On the left side of a toy robot, a swing link carries one arm out from the chest, together with a second link ahead of it. Its datum is a fixed upright post, 5.2 mm at its foot and tapering to 5.06 mm at 7 mm up, with x rearward and y outward to the left; the arm's 5.2 mm stud is at (35.5, 11.5), and both stand on faces at the same level. Above that level the post has 7 mm of free height and the stud 3.75 mm. A slider, whose top is level with these faces, moves 6.7 mm along x and turns the link some 65° by a crosswise notch 2.55 mm wide at (−3.3, −5.3). When shut, the link rests on a 3 mm peg 24 mm along its centreline and 5.5 mm to the inboard side. Two 0.7 mm wires must follow it. An upward pull of 12 N on the arm is shared by both links. Needed: 100,000 a year.

An upward pull tries to tip the link on its post: 6 N at 37.3 mm is 224 N mm. A flat eye would rock, so the hub is 6.8 mm tall and spreads that moment over nearly all the height the post offers. The arm end has only 3.75 mm, so the link is 3.5 mm thick there and deepens to 5.6 mm toward the hub.

Acetal runs on the posts with light grease and needs no bushes; the bores are 5.35 mm, and the hub's narrows with its post to 5.22 mm at the top, which keeps the play near 0.15 mm all the way. An open-and-shut injection mould makes the piece in one shot.

A short tail carries a 2.4 mm pin down into the slider's notch, 6.2 mm from the post. The sides are 8 mm apart, so the flank meets the stop peg exactly at the shut position. A channel 2.8 mm wide along the top leads the two wires and lightens the thick section, over a floor of 2.5 mm.

The model, in build123d:

```python
"""Rear link left.

Drawn in its place on the toy, shut: x is rearward, but outward is -y. The post's axis is at (-164, -19), and the faces under the link are at z = 46.
"""

import cmath
import math
from build123d import *

DRAFT, FIT_DRAFT = 0.7, 0.55
PEG = 2.4
LEAD_IN = 0.3
LINK_Z = 46.1
LINK_T = 3.5
LINK_ROOT = 5.6
LINK_WIDTH = 8
LINK_HUB = 6.8
LINK_EYE = 8.8
POST = 5.2
REAR_POST, REAR_END = (-164, 19), (-128.5, 30.5)
TAIL = 6.2
TAIL_ANGLE = 238
SLIDER_Z = 44.5


def spot(axis, p, level):
    return Vector({"x": (level, p.real, p.imag), "y": (p.real, level, p.imag), "z": (p.real, p.imag, level)}[axis])


def loop(axis, outline, level, inset=0.0):
    """An outline as a wire across the axis, drawn in by inset."""
    points = [complex(*p[:2]) for p in outline]
    sense = math.copysign(1, sum((a.conjugate() * b).imag for a, b in zip(points, points[1:] + points[:1])))
    corners = []
    for k, p in enumerate(points):
        u, v = (d / abs(d) for d in (p - points[k - 1], points[(k + 1) % len(points)] - p))
        bend = cmath.phase(v / u)
        p += inset * sense * 1j * (u + v) / (1 + math.cos(bend))
        if len(outline[k]) > 2:
            r = max(outline[k][2] - inset * sense * math.copysign(1, bend), 0.2)
            reach = r * math.tan(abs(bend) / 2)
            corners.append([p - u * reach, p + (v - u) / abs(v - u) * (r / math.cos(bend / 2) - r), p + v * reach])
        else:
            corners.append([p])
    edges = []
    for here, following in zip(corners, corners[1:] + corners[:1]):
        if len(here) == 3:
            edges.append(Edge.make_three_point_arc(*(spot(axis, p, level) for p in here)))
        edges.append(Edge.make_line(spot(axis, here[-1], level), spot(axis, following[0], level)))
    return Wire(edges)


def lofted(axis, *sections, ruled=True):
    """A solid through sections (level, outline) or (level, outline, inset)."""
    return Solid.make_loft([loop(axis, outline, level, *inset) for level, outline, *inset in sections], ruled)


def lean(length, angle=DRAFT):
    return abs(length) * math.tan(math.radians(angle))


def prism(axis, outline, a, b, draft=0.0, inset=0.0, bevel=0.0):
    """An outline drawn from a to b along the axis; draft (degrees) or bevel (mm) narrows it toward b."""
    if not draft and not bevel:
        return Solid.extrude(Face(loop(axis, outline, a, inset)), spot(axis, 0j, b - a))
    return lofted(axis, (a, outline, inset), (b, outline, inset + bevel + lean(b - a, draft)))


def turned(axis, at, profile):
    """A profile of (radius, level) revolved about the axis through at."""
    centre = complex(*at[:2])
    section = Face(Wire.make_polygon([spot(axis, centre + r, level) for r, level in profile]))
    return Solid.revolve(section, 360, Axis(spot(axis, centre, 0), spot(axis, 0j, 1)))


def rod(axis, at, d, a, b, draft=0.0, bevel=0.0):
    """A cylinder of diameter d at a; draft or bevel narrows it toward b."""
    return turned(axis, at, [(0, a), (d / 2, a), (d / 2 - bevel - lean(b - a, draft), b), (0, b)])


def bore(axis, at, d, mouth, floor, lead=LEAD_IN, draft=0.0):
    """A hole with a lead-in at its mouth."""
    r, inward = d / 2, math.copysign(1, floor - mouth)
    return turned(axis, at, [(0, mouth - 0.2 * inward), (r + lead, mouth - 0.2 * inward), (r + lead, mouth), (r, mouth + lead * inward), (r - lean(floor - mouth, draft), floor), (0, floor)])


def bar(a, b, width):
    """The outline of a round-ended bar between two eyes."""
    a, b = complex(*a), complex(*b)
    u = (b - a) / abs(b - a) * width / 2
    return [(p.real, p.imag, width / 2 - 0.05) for p in (a - u - 1j * u, b + u - 1j * u, b + u + 1j * u, a - u + 1j * u)]


def solids(shapes):
    return [s for shape in shapes for s in (solids(shape) if isinstance(shape, list) else shape.solids())]


def join(*shapes):
    add(solids(shapes))


def cut(*shapes):
    add(solids(shapes), mode=Mode.SUBTRACT)


def turn(p, centre, angle):
    q = complex(*centre) + (complex(*p) - complex(*centre)) * cmath.rect(1, math.radians(angle))
    return q.real, q.imag


def polar(centre, r, angle):
    return turn((centre[0] + r, centre[1]), centre, angle)


def heading(a, b):
    return math.degrees(math.atan2(b[1] - a[1], b[0] - a[0]))


TAIL_AT = polar(REAR_POST, TAIL, TAIL_ANGLE)


def swing_link(post, end):
    """A channel that deepens toward its tall hub on the chest; it also holds the two wires."""
    length, half, place = math.dist(post, end), LINK_WIDTH / 2, Pos(*post) * Rot(Z=heading(post, end))
    side = [(0, LINK_Z), (length, LINK_Z), (length, LINK_Z + LINK_T), (length - 6, LINK_Z + LINK_T), (6, LINK_Z + LINK_ROOT), (0, LINK_Z + LINK_ROOT)]
    join(place * prism("y", side, -half, half), rod("z", end, LINK_EYE, LINK_Z, LINK_Z + LINK_T), rod("z", post, LINK_EYE, LINK_Z, LINK_Z + LINK_HUB))
    cut(place * prism("z", bar((7.5, 0), (length - 7, 0), 2.8), LINK_Z + 2.5, LINK_Z + LINK_HUB, -1))


def link_bore(at, draft=0.0):
    return bore("z", at, POST + 0.15, LINK_Z, LINK_Z + LINK_HUB + 1, draft=draft)


def make_rear_link_right():
    with BuildPart() as link:
        swing_link(REAR_POST, REAR_END)
        join(prism("z", bar(REAR_POST, TAIL_AT, 4.4), LINK_Z, LINK_Z + LINK_T), rod("z", TAIL_AT, PEG, LINK_Z + 1, SLIDER_Z + 0.25))
        cut(link_bore(REAR_POST, FIT_DRAFT), link_bore(REAR_END))
    return link.part


right = make_rear_link_right()

with BuildPart() as piece:
    add(right)
    mirror(about=Plane.XZ, mode=Mode.REPLACE)

result = piece.part
```
